- Closes the front of the low chassis of a driverless towing tractor, and carries its scanner. 40 a year, indoors.
- Datum: the floor, the vehicle's centre plane, and the front edge of the floor plate.
- Floor plate above: underside 223 mm high, 680 mm wide, front corners of 40 mm radius.
- Side skirts: inner faces 340 mm from the centre, beginning 40 mm behind the datum edge and reaching down to 55 mm.
- On the front face: a shelf's floor, 55 to 60 mm high; a scanner block with M5 threads at ±20 mm, 190 mm high; shelf posts with M5 threads at ±220 mm, 88 and 104 mm high; a guard with 5.5 mm holes at ±88 mm, 210 mm high.
- Cables in 20 mm grommets pass at the centre, 155 mm high, and at ±150 mm, 84 mm high.
- Load: the scanner's 1.2 kg and knocks.

The wall has to follow the floor plate's rounded front and join both skirts, so I make it from one sheet. It is 5 mm S235, laser cut and bent to a 40 mm outside radius, which needs no corner welds.

Its two returns run 80 mm back. The skirts begin at 40 mm, so each return laps its skirt by 40 mm, enough for a sound fillet weld. The height runs from 55 mm, level with the skirts' lower edge, to the floor plate's underside at 223 mm.

The guard is screwed on from the front, so its two M5 threads are cut straight into the 5 mm wall. The scanner block and the posts bring their own threads. They get 5.5 mm clearance holes and are screwed from behind. The three cable ways are plain 20 mm holes for the grommets. The four 4 mm holes, 214 mm high at ±150 and ±265 mm, are spare: none of the parts named here uses them.

The part in build123d (millimetres):

```python
"""Front wall. x runs from the vehicle's centre plane, z up from the floor, and y rearward from the vehicle's nose: the floor plate's front edge lies at y = 125."""

import math
from build123d import *

HALF = 350
SKIRT_Z = 55
FLOOR_Z = 235
FRONT_Y = 125
SKIRT_Y = 165
CORNER_R = 40
PLATE = 10
HEAVY = 12
WALL = 5
INSIDE = HALF - PLATE
BACK_POST_X = (-220, 220)
POST_HOLE_Z = (88, 104)
CORD_Z = 84
GUARD_SCREW_X = 88
GUARD_SCREW_Z = (210, 296)
WEDGE_Z = 190
WEDGE_SCREW_X = (-20, 20)
WALL_HOLES = [(side * x, 214) for side in (1, -1) for x in (150, 265)]
FRONT_PORTS = [(0, 155), (-150, CORD_Z), (150, CORD_Z)]
CLEAR = {3: 3.4, 4: 4.5, 5: 5.5, 6: 6.6, 8: 9, 10: 11, 12: 13.5, 16: 17.5}
X, Y, Z = Vector(1, 0, 0), Vector(0, 1, 0), Vector(0, 0, 1)
FOOT = (Align.CENTER, Align.CENTER, Align.MIN)


def outline(corners):
    """A face through corners (u, v) or (u, v, radius)."""
    spans = []
    for before, corner, after in zip([corners[-1], *corners], corners, [*corners[1:], corners[0]]):
        p = Vector(*corner[:2])
        if len(corner) < 3 or not corner[2]:
            spans.append((p, None, p))
            continue
        a, b = (Vector(*before[:2]) - p).normalized(), (Vector(*after[:2]) - p).normalized()
        half, r = math.acos(a.dot(b)) / 2, corner[2]
        spans.append((p + a * (r / math.tan(half)), p + (a + b).normalized() * (r / math.sin(half) - r), p + b * (r / math.tan(half))))
    edges = []
    for (start, mid, end), (onward, _, _) in zip(spans, [*spans[1:], spans[0]]):
        edges += [Edge.make_three_point_arc(start, mid, end)] if mid else []
        edges += [Edge.make_line(end, onward)] if (onward - end).length > 1e-6 else []
    return Face(Wire(edges))


def both_sides(corners):
    """Corners on one side, followed by their mirror images."""
    return [*corners, *[(-c[0], *c[1:]) for c in reversed(corners)]]


def folded(path, t):
    """The section of a bent sheet: one face follows the path, the metal lies to its left, radii are inside radii."""
    points = [Vector(*p[:2]) for p in path]
    ways = [(b - a).normalized() for a, b in zip(points, points[1:])]
    near, far = [], []
    for given, p, a, b in zip(path, points, [ways[0], *ways], [*ways, ways[-1]]):
        q, left = p + Z.cross(a + b) * (t / (1 + a.dot(b))), a.cross(b).Z > 0
        r = given[2] if len(given) > 2 else 0
        near.append((p.X, p.Y, r and r + t * left))
        far.append((q.X, q.Y, r and r + t * (not left)))
    return outline(near + far[::-1])


def prism(face, axis, start, end, mode=Mode.ADD):
    """Extrudes a face along x (it is drawn in y, z), y (in x, z) or z (in x, y)."""
    plane, way = {"x": (Plane.YZ, X), "y": (Plane.XZ, Y), "z": (Plane.XY, Z)}[axis]
    extrude(Location(way * start) * (plane * face), amount=end - start, dir=way, mode=mode)


def rounds(d, points, axis, start, end, mode=Mode.ADD):
    """Cylinders along an axis, at points drawn as for prism."""
    way = {"x": X, "y": Y, "z": Z}[axis]
    spots = [{"x": (start, u, v), "y": (u, start, v), "z": (u, v, start)}[axis] for u, v in points]
    with Locations(*[Plane(spot, z_dir=way * (end - start)) for spot in spots]):
        Cylinder(d / 2, abs(end - start), align=FOOT, mode=mode)


def holes(d, points, axis, start, end):
    rounds(d, points, axis, start, end, Mode.SUBTRACT)


with BuildPart() as wall:
    prism(folded(both_sides([(-INSIDE, SKIRT_Y + 40), (-INSIDE, FRONT_Y, CORNER_R - WALL)]), WALL), "z", SKIRT_Z, FLOOR_Z - HEAVY)
    through = ("y", FRONT_Y, FRONT_Y + WALL)
    holes(5, [(side * GUARD_SCREW_X, GUARD_SCREW_Z[0]) for side in (1, -1)], *through)
    holes(CLEAR[5], [(x, WEDGE_Z) for x in WEDGE_SCREW_X] + [(x, z) for x in BACK_POST_X for z in POST_HOLE_Z], *through)
    holes(4, WALL_HOLES, *through)
    holes(20, FRONT_PORTS, *through)  # cable ways

result = wall.part
```
